This part has two jobs. On our face robot it is the nose: a flat piece clamped between the upright head plate and a steel bracket in front. Two M3 screws go through all three, 14 mm apart on a level line; take the point midway between them as datum. The bracket is 22 mm wide and covers the nose from 5.5 mm below the datum to 18 mm above it. When the jaw on the bracket is pushed down, the bracket presses on the nose just below the screws with about 100 N. The robot's floor plate lies 14.5 mm below the datum.

In later models the same part holds a micro servo, lying or upright. The servo's body is 22.2 by 11.8 mm, and its two 2 mm tapping screws are 28 mm apart on its long axis. Make 500 a year without a mould.

The servo shapes the middle and the bracket screws shape the lower end. Two windows of 23 by 12 mm cross at right angles, so the servo's body drops in either way with 0.2 mm to spare across it. Four holes of 1.6 mm lie 14 mm from the window's centre, one pair for each position, and the tapping screws cut their own thread in them.

The clamping screws sit 21 mm below the window's centre. That leaves 4.5 mm of material between the row's middle hole and the lowest servo hole. The frame is 40 by 42.5 mm and ends 5 mm below the clamping screws, so the bracket's pressure meets acrylic lying flat on the head plate.

It is 3 mm acrylic, laser-cut. The servo holes are too small for the shop's laser and are drilled. Four more 3.3 mm holes sit near the window's corners.

The part in CadQuery (millimetres):

```python
"""Nose frame.

The origin is the window's centre on the back, 21 mm above the datum between the clamping screws; Y points up, Z to the front.
"""

import cadquery as cq

PITCH = 7
HOLE_D = 3.3
TRIM_T = 3  # ears, eyes, nose and jaw
CORNER_R = 2.5
NOSE_W = 40
NOSE_ABOVE = 16.5
NOSE_BELOW = 26  # lower edge
NOSE_FIXING_Y = -3 * PITCH
NOSE_CORNER_HOLE = (14, 11.5)
SERVO_L, SERVO_W, SERVO_SCREW_R, SERVO_SCREW_D = 23, 12, 14, 1.6  # window for an SG90 micro servo, either way round
NOSE_OUTLINE = [(-NOSE_W / 2, -NOSE_BELOW), (NOSE_W / 2, -NOSE_BELOW), (NOSE_W / 2, NOSE_ABOVE), (-NOSE_W / 2, NOSE_ABOVE)]
NOSE_HOLES = [*[(i * NOSE_CORNER_HOLE[0], j * NOSE_CORNER_HOLE[1]) for i in (-1, 1) for j in (-1, 1)], *[(i * PITCH, NOSE_FIXING_Y) for i in (-1, 0, 1)]]


def perforated(outline, holes, thickness):
    return (
        cq.Workplane("XY")
        .polyline(outline)
        .close()
        .extrude(thickness)
        .edges("|Z")
        .fillet(CORNER_R)
        .faces(">Z")
        .workplane(origin=(0, 0, 0))
        .pushPoints(holes)
        .hole(HOLE_D)
    )


window = (
    cq.Workplane("XY")
    .rect(SERVO_L, SERVO_W)
    .extrude(TRIM_T)
    .union(cq.Workplane("XY").rect(SERVO_W, SERVO_L).extrude(TRIM_T))
)

nose = (
    perforated(NOSE_OUTLINE, NOSE_HOLES, TRIM_T)
    .cut(window)
    .faces(">Z")
    .workplane(origin=(0, 0, 0))
    .polarArray(SERVO_SCREW_R, 0, 360, 4)
    .hole(SERVO_SCREW_D)
)

result = nose
```
